A robot's track is tightened by moving its rear idler, whose axle sits on a sliding member inside a beam with a 44 x 74 mm bore. Design that member for both sides; 400 a year. Measure forward from the axle. The 25 mm axle crosses 15 mm above the bore's centre line. A side arm is held by M10 bolts at 230 and 280 mm on the centre line, into a threaded bar inside the member. Plastic rings 30 mm long guide it, one in the beam's mouth, one on its front end, held by a 6 mm pin at 365 mm, 20 mm above the centre line. At peak pull the track loads the axle with 4 kN forward and 2.4 kN down, up to 150 mm outside the mouth. Mud and water reach it.

The member is a cantilever that slides and must hold a threaded bar, so I use rectangular tube: 30 x 60 x 2 mm S355, sawn to 405 mm. It leaves 7 mm all round in the bore for the guide rings.

Standing upright it is deepest where the load bends it. 2.4 kN x 150 mm = 360 N m, and over 5,120 mm³ that is 70 MPa, with about 12 MPa more from the forward pull.

The axle's hole is 25.25 mm, 25 mm from the rear end, and the axle is welded in. The bolt holes are 11 mm. A third one between them takes a plug weld that holds the threaded bar inside, where no torch can reach. The 6 mm pin hole lies 15 mm from the front end.

Every hole goes through both walls, so the same piece serves left and right.

Against mud and water it is painted once bar and axle are welded in, and a plastic plug shuts its rear end. Water still gets in at the front end and through the open holes in the wall away from the side arm, where paint hardly reaches, so the bore is waxed before the plug goes in, with the bar's threads stopped up.

CAD program (CadQuery, mm):

```python
"""Slider. Drilled through both walls, so that it serves left and right; the hole between the side arm's bolts (TONGUE) takes the plug weld.

x points forward and z up from the middle of the tube, so the axle's hole is at x = -177.5, z = 15.
"""

import cadquery as cq

SIDES = (-1, 1)
CLEAR = {3: 3.4, 4: 4.5, 5: 5.5, 6: 6.6, 8: 9, 10: 11, 16: 17}  # clearance holes, by thread
AXLE_D = 25
BEAM_Z = 405
IDLER_X = -780
IDLER_Z = 420
SLIDER = (30, 60, 2)
SLIDER_FROM = -805
SLIDER_TO = -400
GUIDE_L = 30
GUIDE_PIN = (6, 40, 1.2)
GUIDE_PIN_Z = 20
TENSION_X = -525
TONGUE_HOLES = 50
TONGUE_M = 10


def tube_radius(section):
    """Outside corner radius of a stock tube."""
    return 1.5 * section[2]


def sawn_tube(section, length):
    """Stock tube along x, centred."""
    wide, high, wall = section
    bore = (
        cq.Workplane("XY")
        .box(length, wide - 2 * wall, high - 2 * wall)
        .edges("|X")
        .fillet(tube_radius(section) - wall)
    )
    return cq.Workplane("XY").box(length, wide, high).edges("|X").fillet(tube_radius(section)).cut(bore)


SLIDER_MIDDLE = (SLIDER_FROM + SLIDER_TO) / 2
SLIDER_HOLE_D, GUIDE_X = AXLE_D + 0.25, SLIDER_TO - GUIDE_L / 2
TONGUE_X = [TENSION_X + end * TONGUE_HOLES / 2 for end in SIDES]

holes = (
    cq.Workplane("XZ")
    .pushPoints([(IDLER_X - SLIDER_MIDDLE, IDLER_Z - BEAM_Z)])
    .circle(SLIDER_HOLE_D / 2)
    .pushPoints([(x - SLIDER_MIDDLE, 0) for x in (*TONGUE_X, TENSION_X)])
    .circle(CLEAR[TONGUE_M] / 2)
    .pushPoints([(GUIDE_X - SLIDER_MIDDLE, GUIDE_PIN_Z)])
    .circle(GUIDE_PIN[0] / 2)
    .extrude(SLIDER[0], both=True)
)

result = sawn_tube(SLIDER, SLIDER_TO - SLIDER_FROM).cut(holes)
```
